Datum: the top of the chassis plate, at the middle of one drive tyre.
- The part keeps water and dirt thrown off the tyre away from circuit boards inside a delivery robot's base.
- Tyre: 140 mm diameter, 45 mm wide, axle 14 mm below the datum. With the suspension at the end of its buffers it rises 8.5 mm and shifts 2 mm lengthwise.
- It runs in a chassis slot 152 mm long. Two M4 threads lie on the tyre's middle plane, 90 mm ahead of the axle and 90 mm behind it.
- Room: 106 mm up to the deck, and 32 mm to each side of the tyre's middle plane. At one foot of the left guard there is less: a circuit board, fitted after the guard, lies 8 mm above the datum from 85 mm off the axle outward, and one of its standoffs leaves 30.9 mm to the side.
- No load but spray and handling; damp, indoors.
- 400 a year are needed.

One strip of sheet can do this: a bridge over the tyre, standing on two feet. I laser cut it from 1.5 mm 5052, which bends without cracking and doesn't rust, and give it four bends. The feet are bent before the legs.

The moving tyre sets the height and the span. At rest its top is 56 mm above the chassis, and 64.5 mm at full rise. The bridge's underside is at 70 mm, which leaves nearly 6 mm. The legs' inner faces are 76 mm from the axle, just outside the slot and over 4 mm clear of the shifted tyre.

At 60 mm wide the guard covers the tread with 7.5 mm to spare on each side, and stays inside its room, by 0.9 mm at the board's standoff. Each foot is 21 mm long from the leg's middle, enough for one M4 screw and its head. With a button head, 2.2 mm high, the foot passes under the board with 4.3 mm to spare. With no load to carry, one screw a foot will do.

The model, in FreeCAD:

```python
"""Wheel guard. Over a drive tyre: keeps what the tread throws off away from the boards."""

import FreeCAD as App
import Part
from FreeCAD import Vector

CLEAR = {2: 2.4, 3: 3.4, 4: 4.5, 5: 5.5, 6: 6.6, 8: 9, 10: 10.5}
CHASSIS_Z = 80
CHASSIS_T = 4
CHASSIS_TOP = CHASSIS_Z + CHASSIS_T
GUARD_T, GUARD_W, GUARD_HALF, GUARD_FOOT, GUARD_Z, GUARD_SCREW_Y = 1.5, 60, 77, 21, 155, 90


def corners(shape, points):
    """The shape's edges whose middles lie at the points."""
    return [e for e in shape.Edges if any(e.CenterOfMass.distanceToPoint(p) < 0.01 for p in points)]


t, wall, tip, top = GUARD_T, GUARD_HALF, GUARD_HALF + GUARD_FOOT, GUARD_Z - CHASSIS_TOP
outer, inner = wall + t / 2, wall - t / 2
outline = [
    (-tip, 0), (-inner, 0), (-inner, top - t / 2), (inner, top - t / 2), (inner, 0), (tip, 0),
    (tip, t), (outer, t), (outer, top + t / 2), (-outer, top + t / 2), (-outer, t), (-tip, t),
]
points = [Vector(-GUARD_W / 2, y, z) for y, z in outline]
guard = Part.Face(Part.makePolygon(points + points[:1])).extrude(Vector(GUARD_W, 0, 0))

inside = [Vector(0, s * y, z) for s in (-1, 1) for y, z in ((outer, t), (inner, top - t / 2))]
outside = [Vector(0, s * y, z) for s in (-1, 1) for y, z in ((inner, 0), (outer, top + t / 2))]
guard = guard.makeFillet(t, corners(guard, inside))
guard = guard.makeFillet(2 * t, corners(guard, outside))

for y in (-GUARD_SCREW_Y, GUARD_SCREW_Y):
    guard = guard.cut(Part.makeCylinder(CLEAR[4] / 2, 3 * t, Vector(0, y, -t)))

result = guard
Part.show(result)
```
